Pivot pin for the foot of a walking toy. Two go in each foot, one for the leg and one for a levelling link: four to a toy, 400,000 a year.

Measured across the foot from its middle:
- Holes of 3.08 mm run through the foot's plastic on both sides. On each side there is an outer wall, its outside at 27.6 mm, and an inner cheek from 19.7 to 21.8 mm.
- On the entry side a 5.6 mm recess has its floor at 27.2 mm.
- Between the cheeks the leg or link swings on the pin, in a 3.1 mm bore.
- Worst load in bending: 14 N from the link, 3.8 mm off the middle.
- It is pushed in from one side in a single stroke, stays in by itself, and has no end sticking out on the far side.
- Dry indoor use; it must not rust in a damp cupboard.

At 400,000 a year a pin with a head is best headed from wire, with no cutting. Low-carbon steel forms easily and is strong enough: 14 N near the middle of a 39 mm span bends the pin with about 133 N mm, which is 50 MPa in a 3 mm section. Nickel plating keeps off rust.

The shank is 54 mm long. From the recess at 27.2 mm it ends at 26.8 mm on the far side, just inside the wall. The 5 mm head stops the stroke, and its edge is bevelled.

To hold itself, the pin has a knurl of 3.13 mm under the head, 0.05 mm over the hole. It is 7.3 mm long, so it grips both the wall and the cheek, and it ends at 19.9 mm, before the swinging part. The rest stays smooth at 3 mm and passes freely through the leg or link and the far holes. A tapered tip finds the bores.

CAD program (CadQuery, mm):

```python
"""Ankle pin. Its origin lies on its axis under the head, 27.2 mm from the foot's middle; the shank points to -Z."""

import cadquery as cq

ANKLE_PIN_D, ANKLE_PIN_X, ANKLE_KNURL = 3, (-26.8, 27.2), (3.13, 7.3)


def ankle_pin_profile():
    r, length, (knurl_d, knurl_l) = ANKLE_PIN_D / 2, ANKLE_PIN_X[1] - ANKLE_PIN_X[0], ANKLE_KNURL
    return [(0, -length), (r - 0.3, -length), (r, 0.5 - length), (r, -knurl_l - 0.3), (knurl_d / 2, -knurl_l), (knurl_d / 2, 0), (2.5, 0), (2.5, 0.7),
            (2.1, 1.1), (0, 1.1)]


profile = ankle_pin_profile()

result = cq.Workplane("XZ").polyline(profile).close().revolve(360, (0, 0, 0), (0, 1, 0))
```
